Requirements for the lid over a service window in a robot's cast aluminium column:

- The window is 60 mm wide and 38 mm high, in a flat, upright face. Behind it are a cable tie and earth screws, which a fitter reaches once in a while.
- Four M4 threads surround it, at 74 × 36 mm about the window's centre.
- A motor cover and the column's sloping edge lie near the upper corners, so the lid may be at most 88 × 52 mm.
- It keeps out tools and fingers, to IP40, and carries no load.
- It is seen from outside and matches the column's red paint.
- 300 a year.

Nothing loads the lid, so a flat plate is enough: 86 × 50 mm, laser cut, with no tool to pay for. It overlaps the window by 13 mm at the sides and 6 mm above and below, which closes it to IP40 without a gasket.

The sheet is 2 mm aluminium 5052, stiff enough between screws 74 mm apart. Being aluminium like the column, it sets up no corrosion couple with it, and it takes the same paint. The four 4.5 mm holes leave 6 mm or more from their centres to the edge. The corners are rounded to 5 mm, since hands meet them.

CAD program (FreeCAD, mm):

```python
"""Turret hatch."""

import FreeCAD as App
import Part
from FreeCAD import Vector

CLEAR = {3: 3.4, 4: 4.5, 5: 5.5, 6: 6.6, 8: 9, 10: 11}
HATCH = (86, 50, 2)
HATCH_SCREWS = (74, 36)


def corners(width, height):
    return [(i * width / 2, j * height / 2) for i in (-1, 1) for j in (-1, 1)]


def oblong(width, height, thick, r):
    box = Part.makeBox(width, height, thick, Vector(-width / 2, -height / 2, 0))
    upright = [e for e in box.Edges if e.BoundBox.ZLength > thick / 2]
    return box.makeFillet(r, upright)


thick = HATCH[2]
spots = corners(*HATCH_SCREWS)
screw = 4

piece = oblong(*HATCH, 5)
holes = [Part.makeCylinder(CLEAR[screw] / 2, thick + 2, Vector(x, y, -1)) for x, y in spots]

result = piece.cut(holes)
Part.show(result)
```
